A 4 mm piston stroke has to reach two gripper jaws through this part, with 141 N of push and 114 N of pull, 600 a year. Heights start at its seat in the piston, which offers a 7 mm pilot 3 mm deep and an M5 thread below; in the low position a 7 mm rod seal lies at 14.4 to 16.5, a guide bore of 7 mm at 16.5 to 30.5, then an 8.5 mm throat up to 38.3. At 48 a hardened 3 x 9.8 mm pin, in a pocket with walls 10.03 mm apart, carries a roller on each side, between jaws that leave a gap 3.2 mm thick and 23 mm wide, start with their halves of it 2 mm off the rod's axis, one to each side, shift 4 mm each across that axis, end the gap at 56 and twist the part with 0.46 N m; a bump on one jaw brings 519 N sideways and 519 N along the rod.

The rod slides in a seal and a guide while the top end rubs on steel jaws. Case-hardening steel 16MnCr5 suits both: turned in one chucking, milled, hardened above the stud and ground, with hard chrome on the rod.

The rod is 6.96 mm across and stays round up to 33.5 mm, so the guide always has a full surface. A small taper at its foot passes the seal's lips. The bump bends the round part of the rod hardest where it leaves the guide, 519 × 21.5 / 33 = 340 MPa. The flattened part above it is thinner and is to be tested.

Above the throat the rod widens to a hub, and two flats leave a blade 3 mm thick and 17 mm wide. That width holds the working twist with 27 N at the edges, and leaves 1 mm in the gap when the jaws have shifted. The blade ends at 51.5 mm, so it stops 0.5 mm short of the gap's end after the stroke. The pin is a push fit in a ground eye.

The part in FreeCAD (millimetres):

```python
"""Plunger."""

import FreeCAD as App
import Part
from FreeCAD import Vector

M5 = (5, 0.8)
ROOT_R = 0.5  # inside corners of hardened pieces
ROD_D, ROD_PLAY = 7, 0.04  # hard chromed; opening has four fifths of the closing force
STROKE = 4  # of the piston
BARREL_L = 38
NECK_H = 22
HEAD_H = 36
HEAD_Z = BARREL_L + NECK_H
TOP_Z = HEAD_Z + HEAD_H
PIN_Z = TOP_Z - 12
DRIVE_PIN_D = 3
DRIVE_Z = -STROKE / 2  # the plunger pin from PIN_Z, jaws open
COVER_L = 9  # six turns of thread; its end is the piston's stop
PISTON_L = 28
PILOT_DEPTH = 3  # centres the piston on the rod
SHOULDER_Z = COVER_L + PISTON_L - PILOT_DEPTH  # in the body, jaws open
STUD_L, STUD_RELIEF_L, STUD_RELIEF_D = 7.5, 1.6, 3.8
ROD_LEAD_L, ROD_LEAD = 1, 0.3  # passes the rod seal
EYE_Z = PIN_Z + DRIVE_Z - SHOULDER_Z
PLUNGER_L = EYE_Z + 3.5
HUB_Z = EYE_Z - 7  # the rod widens from here
BLADE_T, BLADE_L, BLADE_CORNER = 3, 18, 2
BLADE_W = 17  # the two drive slots twist the plunger, and the blade leans on the jaws with this leverage


def pair(pitch):
    return (-pitch / 2, pitch / 2)


r, stud, relief, hub = (ROD_D - ROD_PLAY) / 2, M5[0] / 2, STUD_RELIEF_D / 2, BLADE_W / 2
outline = [(0, -STUD_L), (relief, -STUD_L), (stud, stud - relief - STUD_L), (stud, -STUD_RELIEF_L), (relief, -STUD_RELIEF_L), (relief, 0),
           (r - ROD_LEAD, 0), (r, ROD_LEAD_L), (r, HUB_Z), (hub, HUB_Z + hub - r), (hub, PLUNGER_L - BLADE_CORNER), (hub - BLADE_CORNER, PLUNGER_L),
           (0, PLUNGER_L), (0, -STUD_L)]
profile = Part.Face(Part.makePolygon([Vector(0, y, z) for y, z in outline]))
plunger = profile.revolve(Vector(0, 0, 0), Vector(0, 0, 1), 360)
roots = [e for e in plunger.Edges
         if isinstance(e.Curve, Part.Circle) and abs(e.Curve.Radius - relief) < 1e-4
         and e.CenterOfMass.z > -STUD_RELIEF_L - 1e-4]
plunger = plunger.makeFillet(ROOT_R, roots)

# Two flats leave the blade that lies between the jaws
for y in pair(BLADE_T + BLADE_W):
    flat = Part.makeBox(2 * BLADE_W, BLADE_W, 2 * BLADE_L, Vector(-BLADE_W, y - BLADE_W / 2, PLUNGER_L - BLADE_L))
    flat = flat.makeFillet(ROOT_R, [e for e in flat.Edges if e.BoundBox.XLength > BLADE_W])
    plunger = plunger.cut(flat)

# The pin is a push fit in the ground eye, and the pocket's walls keep it in
plunger = plunger.cut(Part.makeCylinder(DRIVE_PIN_D / 2, 2 * BLADE_T, Vector(0, -BLADE_T, EYE_Z), Vector(0, 1, 0)))

result = plunger.removeSplitter()
Part.show(result)
```
